This carriage carries one end of a gantry's beam along a dusty base 150 mm wide. Its datum is the centre of its four guide blocks' top face: blocks 34 mm wide at x ±45, y ±130, each with M4 on a 26 mm square. A beam foot lies on z 16 with M6 at x ±20 and ±60, y −158, and at x ±60, y 18, and dowels at x ±60, y −70, bringing 640 N down and 552 N m of twist. A gearbox on a steel plate 66 × 96 × 8 mm, flush with the top at x −13, y 54, must shift 2 mm sideways under an M5 screw worked from the left edge; its 44 mm pinion hangs below and pushes 1,800 N on a rack that passes under the carriage at x 5 to 25, up to z −2. Buffer strikers with two M6 each sit below at x −11, y ±131, a switch flag at x −46, y −20, cable brackets on the left edge at y 72 to 138, and bellows at both ends, y ±170, whose ears take M4 screws into the carriage's sides at y ±164, z −4. The base's edges lie at z −11; 120 a year.

All the neighbours meet on one body, so I mill it from 6061-T6 plate on both faces: 340 × 150 mm, with 16 mm over the blocks.

Side skirts reach 10 mm down and leave a 1 mm gap to the base's edges, which keeps chips and falling dust out between the two bellows; fine dust can still drift through. The left skirt's inner face, at x −62, is also the shoulder that lines up the master blocks.

The gearbox plate sits in a pocket 70 mm wide, which gives it 2 mm each way, and 96.2 mm long, which guides it. The 8 mm floor left below takes the clamping threads. A 50 mm hole lets the 44 mm pinion drop through at any setting. The jack screw's thread lies just outside the pocket, reached by a clearance hole from the edge.

A central rib, 28 mm wide and 10 mm deep, gives the strikers' M6 screws 14 mm of thread. It stops 24 mm short of each end, so the buffers can reach in under the carriage and save base length.

The part in build123d (millimetres):

```python
"""Base carriage, with z = 0 on its blocks.

The sizes and branches for BEAM and SLIDE, and the tool, cover, trays and chain that their comments name, belong to two sister carriages and cut nothing here.
"""

from typing import NamedTuple
from build123d import *

SLIDE_X = -35


class Guide(NamedTuple):
    rail_w: float
    rail_h: float
    screw: float
    sink: float
    block_w: float
    block_l: float
    steel_l: float
    height: float
    holes: tuple


GUIDE = Guide(15, 15, 4, 5.3, 34, 61.4, 39.4, 28, (26, 26))  # HGH15CA: 11 kN a block, of which the beam's 552 N m of twist alone asks 1.06


class Module(NamedTuple):
    width: float
    length: float  # between the end plates
    height: float
    end_plate: float
    carriage: float
    travel: float  # between the limit switches
    overrun: float  # from a limit switch to its buffer
    pose: float  # the carriage's middle
    folds: int
    rail_x: float
    seat: float  # height of the rail seats
    rail: float
    block_span: float
    drive_y: float  # pinion or nut from the carriage's middle
    flag_y: float
    switch: tuple  # x and z of the switches' seat
    board: tuple  # middle of the junction board's seat
    lead: float = 0  # height of the switch lead's hole in the end plates
    bias: float = 0  # middle of the travel; the beam's keeps the slide clear of the left base and the right tray


BASE = Module(width=150, length=2176, height=80, end_plate=12, carriage=340, travel=1400, overrun=25, pose=-650, folds=64, rail_x=45,
              seat=36, rail=1800, block_span=260, drive_y=54, flag_y=-20, switch=(-30, 22), board=(-14, -980, 22), lead=25)
BEAM = Module(width=150, length=1984, height=90, end_plate=8, carriage=300, travel=1350, overrun=25, pose=20, folds=64, rail_x=45,
              seat=46, rail=1720, block_span=220, drive_y=-40, flag_y=40, switch=(-30, 32), board=(-14, -945, 32), lead=58, bias=5)
SLIDE = Module(width=160, length=570, height=100, end_plate=8, carriage=210, travel=270, overrun=10, pose=145, folds=15, rail_x=48,
               seat=54, rail=510, block_span=140, drive_y=0, flag_y=0, switch=(-34.5, 40), board=(0, -238, 15))
SKIRT = 26  # height of the bellows' and carriages' sides
LAND_W = 12
CORNER_R = 6.5
CARRIAGE_T, RIB_H, RIB_X = 16, 10, (-25, 3)
FOOT_L = 200
FOOT_T = 10
FOOT_ROW = 88
FOOT_PITCH = 40
FOOT_DOWELS = 120
STRIKER, STRIKER_SCREWS = (25, 30, 22), 14
BUFFER_L = 35
BUFFER_STROKE = 11
BUFFER_X = sum(RIB_X) / 2
SLIDE_BUFFER_SPAN = 30  # a pair at each end stops the tool carriage before its bellows closes
EAR_SCREW = (6, 6)
DOWEL_D = 6
DOWEL_PLAY, DOWEL_SLOT_BAND = 1, 0.03  # a dowel's room each way along its slot, and plus or minus on the slot's width
DOWEL_SLOT_W = DOWEL_D + DOWEL_SLOT_BAND  # never tighter than the reamed hole beside it
PINION_X = -13
MESH_PLATE, MESH_SLOTS, MESH_PLAY = (66, 96, 8), (44, 81), 2
MESH_POCKET = (MESH_PLATE[0] + 2 * MESH_PLAY, MESH_PLATE[1] + 0.2)  # the plate lies flush in it
MESH_FLOOR = CARRIAGE_T - MESH_PLATE[2]
JACK_Z = 11
JACK_THREAD = 12
PILOT_D = 50
EDGE_BOLTS = (-55, -18, 18, 55)
EDGE_DOWELS = (0, 37)
GUSSET_T = 12
TOE_SCREWS = (91, 123)
COVER_T, COVER_SCREWS, COVER_SCREW_Z, COVER_REBATE = 2, (-70, 70), 15, 14
COVER_RELIEF, COVER_PLAY = 1.5, 0.3  # chamfer and play for the cover's bends
TOOL_W = SLIDE.width - 2 * COVER_T - COVER_PLAY
TOOL_T = 23  # the tool face stands 5 proud of bellows and end plates
TOOL_SQUARE = 100  # four M6 and two dowel holes; the plain cover only guards them until a tool is fitted
NUT_HOUSING_SCREWS = (36, 24)
FLAG_SCREWS = (-16, 16)
POWER_D = 6.5
ENCODER_D = 6
BRAKE_D = 5
SIGNAL_D = 4
EARTH_D = 2.8
SADDLE_EARTH = (-55, 55)


class Chain(NamedTuple):
    pitch: float
    height: float
    width: float
    radius: float
    links: int
    end: float  # length of an end link
    lead: float  # how far the towed pivot stands ahead of the fixed one
    wall: float  # of an end link
    floor: float  # of an end link
    lanes: tuple  # each cable's place across and up, and its diameter
    screw_rows: tuple = (0,)  # in the sides of an end link


def side_by_side(pitch, high, *sizes, middle=0):
    return tuple((middle + (i - (len(sizes) - 1) / 2) * pitch, high, d) for i, d in enumerate(sizes))


OUTER_CABLES, INNER_CABLES = (POWER_D, ENCODER_D, POWER_D, ENCODER_D), (BRAKE_D, SIGNAL_D, SIGNAL_D, SIGNAL_D)
LANE, OUTER_LAYER, INNER_LAYER = 8, -4, 3.5  # the shelves between the layers are left undrawn
BEAM_CHAIN = Chain(40, 32, 55, 45, 22, 46, 20, 6, 8, (*side_by_side(LANE, OUTER_LAYER, *OUTER_CABLES),
                                                      *side_by_side(LANE, INNER_LAYER, *INNER_CABLES, middle=LANE / 2), (-2 * LANE, INNER_LAYER, EARTH_D)))
END_SCREWS = (8, 22)
BEAM_CHAIN_AT = (107, 189.5)
TOW_SCREWS = ((72, 96), (122, 138))
BRACKET_SCREWS = (48, 64)
SLIDE_BRACKET_SCREWS = (56, 80)
SLIDE_BRACKET_Z = 4
UP = (0, 0, 1)
DOWN = (0, 0, -1)
RIGHT = (1, 0, 0)
LEFT = (-1, 0, 0)
BOTH = (-1, 1)
THREAD_PITCH = {3: 0.5, 4: 0.7, 5: 0.8, 6: 1, 8: 1.25}
TAP_DRILL = {3: 2.5, 4: 3.3, 5: 4.2, 6: 5, 8: 6.8}
CLEARANCE = {3: 3.4, 4: 4.5, 5: 5.5, 6: 6.6, 8: 9}
COUNTERBORE = {4: 7.5, 5: 9.5, 6: 11, 8: 14}


class Holes(NamedTuple):
    """Like holes in one face: tapped, reamed or drilled, the last with a counterbore if sink is given."""
    kind: str
    d: float
    side: tuple
    points: list
    depth: float
    through: bool = True
    sink: float = 0
    sink_d: float = 0
    slot: tuple = ()  # middle of the dowel slot that goes with a reamed hole

    @property
    def pilot_depth(self):
        return self.depth if self.through or self.kind == "drill" else self.depth + (3 * THREAD_PITCH[self.d] if self.kind == "tap" else 1)

    @property
    def pilot_d(self):
        return TAP_DRILL[self.d] if self.kind == "tap" else round(self.d - 0.2, 1)


def tapped(size, side, points, depth, through=False):
    return Holes("tap", size, side, points, depth, through)


def dowelled(side, points, depth, through=False):
    return Holes("ream", DOWEL_D, side, points, depth, through)


def plain(d, side, points, depth, through=True):
    return Holes("drill", d, side, points, depth, through)


def sunk(size, side, points, depth, sink=None):
    return Holes("drill", CLEARANCE[size], side, points, depth, True, sink or size + 0.5, COUNTERBORE[size])


def drill(*groups):
    for g in groups:
        with Locations(*[Plane(p, z_dir=g.side).location for p in g.points]):
            if g.sink:
                CounterBoreHole(g.d / 2, g.sink_d / 2, g.sink, g.depth)
            else:
                Hole(g.d / 2, g.depth)
            if g.kind != "drill" and not g.through:
                Hole(g.pilot_d / 2, g.pilot_depth)
        if g.slot:
            with BuildSketch(Plane(g.slot, x_dir=Vector(g.slot) - Vector(g.points[0]), z_dir=g.side)) as slot:
                SlotCenterToCenter(2 * DOWEL_PLAY, DOWEL_SLOT_W)
            extrude(slot.sketch, -g.depth, mode=Mode.SUBTRACT)


def grid(dx, dy, z, x=0, y=0):
    """The corners of a rectangle about x, y; two points if one side is 0."""
    return sorted({(x + i * dx / 2, y + j * dy / 2, z) for i in BOTH for j in BOTH})


def row(count, pitch, middle=0):
    return [middle + (i - (count - 1) / 2) * pitch for i in range(count)]


def slab(x0, x1, y0, y1, z0, z1, mode=Mode.ADD):
    with Locations(((x0 + x1) / 2, (y0 + y1) / 2, (z0 + z1) / 2)):
        Box(abs(x1 - x0), abs(y1 - y0), abs(z1 - z0), mode=mode)


def buffer_row(m):
    return row(2, SLIDE_BUFFER_SPAN) if m is SLIDE else [BUFFER_X]


GUSSET_SPAN = SLIDE.width - GUSSET_T
BRACKET_X = BEAM_CHAIN_AT[0] + BEAM_CHAIN.lead - BEAM_CHAIN.end + sum(END_SCREWS) / 2


def carriage_t(m):
    return TOOL_T if m is SLIDE else CARRIAGE_T


def striker_row(m):
    """On the rack modules the buffers reach in under the carriage."""
    return row(2, m.carriage - STRIKER[1] - (0 if m is SLIDE else 2 * (BUFFER_L - BUFFER_STROKE)))


def striker_seat(m):
    return 0 if m is SLIDE else -RIB_H


def ear_holes(m, s, ends=BOTH):
    z = m.height - SKIRT + EAR_SCREW[1] - m.seat - GUIDE.height
    return tapped(4, (s, 0, 0), [(s * m.width / 2, end * (m.carriage / 2 - EAR_SCREW[0]), z) for end in ends], 7.6)


def carriage_holes(m):
    """A carriage has z = 0 on its blocks."""
    t = carriage_t(m)
    blocks = [p for x, y, _ in grid(2 * m.rail_x, m.block_span, t) for p in grid(*GUIDE.holes, t, x, y)]
    holes = {
        "blocks": sunk(GUIDE.screw, UP, blocks, t, t - CARRIAGE_T + GUIDE.screw + 0.5),
        "flag": tapped(3, DOWN, grid(0, FLAG_SCREWS[1], 0, m.switch[0] + FLAG_SCREWS[0], m.flag_y), 8),
        "strikers": tapped(6, DOWN, [at for y in striker_row(m) for x in buffer_row(m) for at in grid(0, STRIKER_SCREWS, striker_seat(m), x, y)], 14),
        "left ears": ear_holes(m, -1),
        "right ears": ear_holes(m, 1)}
    if m is not SLIDE:
        thread_from = PINION_X - MESH_POCKET[0] / 2 - JACK_THREAD
        holes["mesh plate"] = tapped(5, UP, grid(*MESH_SLOTS, MESH_FLOOR, PINION_X, m.drive_y), MESH_FLOOR, True)
        holes["jack way"] = plain(CLEARANCE[5], LEFT, [(-m.width / 2, m.drive_y, JACK_Z)], m.width / 2 + thread_from, False)
        holes["jack"] = tapped(5, LEFT, [(thread_from, m.drive_y, JACK_Z)], JACK_THREAD, True)
    if m is BASE:
        holes["foot"] = tapped(6, UP, [(x, y + FOOT_Y, t) for x, y, _ in FOOT_SLOTS.points], 14)
        holes["dowels"] = dowelled(UP, grid(FOOT_DOWELS, 0, t, y=FOOT_Y), 12)
        holes["towing"] = tapped(5, LEFT, [(-m.width / 2, y, t / 2) for pair in TOW_SCREWS for y in pair], 9.5)
    if m is BEAM:
        y, edge = SLIDE_X - m.pose, m.width / 2
        holes["upright"] = tapped(8, RIGHT, [(edge, y + at, t / 2) for at in EDGE_BOLTS], 15.5)
        holes["dowels"] = dowelled(RIGHT, [(edge, y + at, t / 2) for at in EDGE_DOWELS], 12)
        holes["gussets"] = tapped(6, UP, [at for x in TOE_SCREWS for at in grid(0, GUSSET_SPAN, t, edge - x, y)], 10.5)
        holes["towing"] = tapped(5, UP, [(-at, BRACKET_X - m.pose, t) for at in BRACKET_SCREWS], 10)
        holes["earth"] = tapped(4, UP, [(*SADDLE_EARTH, t)], 8.5)
    if m is SLIDE:
        holes["nut housing"] = sunk(5, UP, grid(*NUT_HOUSING_SCREWS, t), t)
        holes["tool"] = tapped(6, UP, grid(TOOL_SQUARE, TOOL_SQUARE, t), 15)
        holes["tool dowels"] = dowelled(UP, grid(0, TOOL_SQUARE, t), 12)
        holes["towing"] = tapped(4, RIGHT, [(m.width / 2, y, SLIDE_BRACKET_Z) for y in SLIDE_BRACKET_SCREWS], 8.5)
        for s, side in zip(BOTH, (LEFT, RIGHT)):
            holes[f"cover {s}"] = tapped(4, side, [(s * TOOL_W / 2, y, COVER_SCREW_Z) for y in COVER_SCREWS], 7.6)
    return holes


def channels(m):
    """Where the blocks and the rack pass under a carriage: from x, to x. The first wall is the shoulder for the master rail's blocks."""
    shoulder, skirt = -m.rail_x - GUIDE.block_w / 2, m.width / 2 - LAND_W
    return [(shoulder, skirt)] if m is SLIDE else [(shoulder, RIB_X[0]), (RIB_X[1], skirt)]


def rib_end(m):
    return striker_row(m)[1] + STRIKER[1] / 2


FOOT_Y = (FOOT_L - BASE.carriage) / 2
FOOT_SLOTS = sunk(6, UP, [(x, -FOOT_ROW, FOOT_T) for x in row(4, FOOT_PITCH)] + grid(3 * FOOT_PITCH, 0, FOOT_T, y=FOOT_ROW), FOOT_T)
m = BASE

with BuildPart() as p:
    with BuildSketch(Plane.XY.offset(m.height - SKIRT - m.seat - GUIDE.height)):
        Rectangle(m.width, m.carriage)
    extrude(amount=m.seat + GUIDE.height + carriage_t(m) - m.height + SKIRT)
    for x0, x1 in channels(m):
        slab(x0, x1, -m.carriage, m.carriage, -RIB_H, 0, Mode.SUBTRACT)
    if m is SLIDE:
        for s in BOTH:
            slab(s * TOOL_W / 2, s * m.width, -m.carriage, m.carriage, TOOL_T - COVER_REBATE, TOOL_T, Mode.SUBTRACT)
        chamfer(p.edges().filter_by(Axis.Y).group_by(Axis.Z)[-1], COVER_RELIEF)
    else:
        for end in BOTH:
            slab(*RIB_X, end * rib_end(m), end * m.carriage, -RIB_H, 0, Mode.SUBTRACT)
        with BuildSketch(Plane((PINION_X, m.drive_y, MESH_FLOOR))):
            RectangleRounded(*MESH_POCKET, CORNER_R)
        extrude(amount=MESH_PLATE[2], mode=Mode.SUBTRACT)
        with Locations((PINION_X, m.drive_y)):  # the pinion drops through here
            Hole(PILOT_D / 2)
    drill(*carriage_holes(m).values())

result = p.part
```
